- Turns a linear axis's belt at one end and carries its own two bearings. Two in a stage, 600 a year.
- Belt: HTD 5M, 25 mm wide, wrapped 180 degrees, 240 N in each span. One turn must move it 125 mm.
- Torque 1.8 N m at 240 rpm.
- Datum: the belt's middle plane. Bearings of 20 x 37 x 9 mm have their inner faces at ±14.5 mm. Loose guide flanges, 1.5 mm long at the bore, fill the space between bearing and teeth.
- It must take a 14 mm shaft from either side. The key is 5 mm wide and 20 mm long, and its top stands 8.1 mm from the axis. The shaft must not creep out.
- The assembled pulley goes in through a 42 mm bore. Outside the bearings, the covers have 21 mm holes.

125 mm a turn at 5 mm pitch means 25 teeth, 38.6 mm over the tips, which passes the 42 mm bore. I start from toothed bar of 6061-T6, so no teeth are cut here. Turning then makes the journals, and a broach the keyway.

The teeth are 26 mm wide and end at ±13 mm, where the loose flanges seat. The journals are 20.01 mm for a light press in the bearings and reach ±26 mm, with 0.8 mm chamfers to start the rings.

The 14 mm bore runs right through, so a shaft can enter from either side. Its keyway reaches 8.3 mm from the axis, 0.2 mm over the key, and leaves 1.3 mm of journal at its corners. That is the thinnest wall under a bearing.

An M4 hole runs from the bottom of one tooth groove to the keyway. An 8 mm set screw in it presses on the key and ends about 1 mm below the groove, clear of the belt.

The part in CadQuery (millimetres):

```python
"""Lower pulley. Its hollow hub takes the drive stub, or a cross shaft to a second module."""

from math import atan2, cos, pi, sin, sqrt
import cadquery as cq

EDGE = 0.3  # broken edges and the mouths of tapped holes
SEAT_OVER = 0.01
BELT_PITCH, BELT_LAND = 5.0, 0.57  # the land lies so far from the cords
TOOTH_DROP = 0.57
GROOVE_R, GROOVE_TIP_R = 1.6, 0.4
MOTOR_SHAFT_D = 14.0
HUB_CHAMFER = 0.8


class Module:
    """What follows from a module's sizes."""

    def __init__(self):
        self.pitch_r = self.teeth * BELT_PITCH / (2 * pi)


class Lower(Module):
    # Bearing cover
    bearing = (20.0, 37.0, 9.0)  # 6904

    # Pulley, stub and belt
    teeth, pulley_w, hub_l = 25, 26.0, 52.0
    key, keyway_to, lock_screw = (5.0, 3.0, 20.0), 8.3, (4, 8.0)  # DIN 6885-3 key: width, height, length


LOWER = Lower()


def pulley_section(m):
    """Toothed bar for an HTD 5M belt: round grooves with rounded mouths."""
    tip_r = m.pitch_r - BELT_LAND
    groove, reach = cq.Vector(tip_r - TOOTH_DROP, 0), tip_r - GROOVE_TIP_R
    x = (groove.x ** 2 + reach ** 2 - (GROOVE_R + GROOVE_TIP_R) ** 2) / (2 * groove.x)
    mouth = cq.Vector(x, sqrt(reach ** 2 - x ** 2))
    flank, land = groove + (mouth - groove).normalized() * GROOVE_R, mouth.normalized() * tip_r
    tip = mouth + ((flank - mouth) + (land - mouth)).normalized() * GROOVE_TIP_R

    def opposite(p):
        return cq.Vector(p.x, -p.y)

    def on_land(angle):
        return cq.Vector(tip_r * cos(angle), tip_r * sin(angle))

    half_pitch = pi / m.teeth
    next_land = on_land(2 * half_pitch - atan2(land.y, land.x))
    tooth = [
        cq.Edge.makeThreePointArc(opposite(land), opposite(tip), opposite(flank)),
        cq.Edge.makeThreePointArc(opposite(flank), groove - cq.Vector(GROOVE_R, 0), flank),
        cq.Edge.makeThreePointArc(flank, tip, land),
        cq.Edge.makeThreePointArc(land, on_land(half_pitch), next_land),
    ]
    return cq.Wire.assembleEdges(
        [edge.rotate(cq.Vector(0, 0, 0), cq.Vector(0, 0, 1), k * 360 / m.teeth) for k in range(m.teeth) for edge in tooth]
    )


m = LOWER
toothed_bar = cq.Workplane("XY").add(pulley_section(m)).toPending().extrude(m.pulley_w / 2, both=True)
keyway = cq.Workplane("XY").box(m.keyway_to, m.key[0], m.hub_l, centered=(False, True, True))
lock_hole = cq.Workplane("YZ").circle(m.lock_screw[0] / 2).extrude(m.pitch_r)

result = (
    cq.Workplane("XY", origin=(0, 0, -m.hub_l / 2))
    .circle((m.bearing[0] + SEAT_OVER) / 2)
    .extrude(m.hub_l)
    .faces("|Z")
    .edges()
    .chamfer(HUB_CHAMFER)
    .union(toothed_bar)
    .faces(">Z")
    .workplane(origin=(0, 0, 0))
    .hole(MOTOR_SHAFT_D)
    .faces("<Z or >Z")
    .edges(cq.selectors.RadiusNthSelector(0))
    .chamfer(EDGE)
    .cut(keyway)
    .cut(lock_hole)
)
```
